This servo wheel has to turn round a fixed tower that stands on its own axis. Datum: the lower face of its teeth.

- The tower is 6.8 mm across up to z 1.4 mm, then 4.2 mm up to z 3.4 mm.
- Driving pinion: 12 teeth, module 0.3, 20°, shift +0.4, at 9 mm centres, z -0.5 to 1.6 mm. The reduction is 4:1.
- On that same neighbouring axis, a larger pinion 6.9 mm across turns from z 1.65 to 5.75 mm, and a wheel begins above it.
- The output pinion of this gear has a 3.03 mm h6 spigot, z 3.4 to 5 mm, on which the wheel must hold without slipping.
- Stall torque is 0.059 N·m; full speed is 750 rpm, greased.
- Centres scatter by about 0.1 mm.
- 60,000 a year.

The teeth must lie low, beside the tower, while the seat lies above it, so the wheel is shaped like a hat. A 7.4 mm hollow clears the tower by 0.3 mm all round. The crown is 9 mm across, which leaves 0.8 mm of wall and passes the larger pinion by about 1 mm. The toothed rim is only 1.2 mm thick and runs underneath that pinion.

The rim has 48 teeth, shifted by -0.4 and thinned by 0.045 mm for the scatter of the centres.

At stall the teeth carry 0.059 / 0.0072 = 8 N. Brass C360 cuts quickly, but its flanks then see about 590 MPa, slightly past first yield, so an endurance run has to show whether it lasts. Crown, rim and seat are turned in one chucking so that they run true; the hollow follows, then the teeth are hobbed.

The 3 mm H7 seat is 1.5 mm long and pressed on the spigot, whose end stands 0.1 mm proud and runs on the tower.

The part in FreeCAD (millimetres):

```python
"""Second wheel. Shaped like a hat, to pass over the tower."""

import math
import FreeCAD as App
import Part
from FreeCAD import Vector

SHIFT = 0.4
PRESSURE_ANGLE = 20
BACKLASH = 0.015
WHEEL_BACKLASH = 0.045  # this wheel's teeth are thinned by this, to leave room for the scatter of the centres


class Teeth:
    def __init__(self, module, count, shift, angle, width, backlash=BACKLASH):
        self.module = module
        self.count = count
        self.shift = shift
        self.angle = angle
        self.width = width
        self.backlash = backlash


SECOND_WHEEL = Teeth(0.3, 48, -SHIFT, PRESSURE_ANGLE, 1.2, WHEEL_BACKLASH)
SMALL_SEAT = 3
EDGE_BREAK = 0.1
HAT_D, HAT_BORE, HAT_H, HAT_TOP = 9, 7.4, 5, 1.5


def tip_d(teeth):
    return teeth.module * (teeth.count + 2 + 2 * teeth.shift)


def tooth_gaps(teeth):
    """The gaps between involute teeth, 2.25 modules deep, with a tooth on +x."""
    angle = math.radians(teeth.angle)
    pitch_r = teeth.module * teeth.count / 2
    base_r = pitch_r * math.cos(angle)
    root_r = tip_d(teeth) / 2 - 2.25 * teeth.module
    outer_r = tip_d(teeth) / 2 + 0.15 * teeth.module
    thick = teeth.module * (math.pi / 2 + 2 * teeth.shift * math.tan(angle)) - teeth.backlash
    middle = math.pi / teeth.count

    def flank(r, side):
        roll = math.acos(min(base_r / r, 1))
        half = middle - thick / (2 * pitch_r) - (math.tan(angle) - angle) + (math.tan(roll) - roll)
        return Vector(r * math.cos(middle + side * half), r * math.sin(middle + side * half), 0)

    foot_r = root_r + 0.22 * teeth.module  # below this the root is rounded
    start = max(base_r, foot_r)
    radii = [start + (outer_r - start) * (k / 4) ** 1.5 for k in range(5)]
    sides = []
    for side in (-1, 1):
        spline = Part.BSplineCurve()
        spline.interpolate([flank(r, side) for r in radii])
        edges = [spline.toShape()]
        if start > foot_r:
            edges.append(Part.LineSegment(flank(foot_r, side), flank(start, side)).toShape())
        sides.append(edges)
    root = Part.Arc(flank(foot_r, -1), flank(root_r, 0), flank(foot_r, 1)).toShape()
    outer = Part.Arc(flank(outer_r, -1), flank(outer_r, 0), flank(outer_r, 1)).toShape()
    outline = Part.Wire([*sides[0], root, *reversed(sides[1]), outer])
    gap = Part.Face(outline).extrude(Vector(0, 0, teeth.width))
    return [gap.rotated(Vector(0, 0, 0), Vector(0, 0, 1), 360 * i / teeth.count) for i in range(teeth.count)]


def gear_blank(outline):
    """A turned blank: outline is its half section as (radius, z) corners."""
    points = [Vector(x, 0, z) for x, z in outline]
    face = Part.Face(Part.makePolygon(points + points[:1]))
    return face.revolve(Vector(0, 0, 0), Vector(0, 0, 1), 360)


def rim(teeth, z=0):
    """The corners of a blank's toothed rim from z upward, with both edges broken."""
    r, top = tip_d(teeth) / 2, z + teeth.width
    return [(r - EDGE_BREAK, z), (r, z + EDGE_BREAK), (r, top - EDGE_BREAK), (r - EDGE_BREAK, top)]


r, ceiling = SMALL_SEAT / 2, HAT_H - HAT_TOP
wheel = gear_blank([(HAT_BORE / 2, 0), *rim(SECOND_WHEEL), (HAT_D / 2, SECOND_WHEEL.width), (HAT_D / 2, HAT_H - 2 * EDGE_BREAK), (HAT_D / 2 - 2 * EDGE_BREAK, HAT_H),
                    (r + EDGE_BREAK, HAT_H), (r, HAT_H - EDGE_BREAK), (r, ceiling), (HAT_BORE / 2, ceiling)])
# Turn the blank's seam into a gap, so that it splits no tooth
wheel = wheel.rotated(Vector(0, 0, 0), Vector(0, 0, 1), 180 / SECOND_WHEEL.count)
wheel = wheel.cut(tooth_gaps(SECOND_WHEEL))

result = wheel
Part.show(result)
```
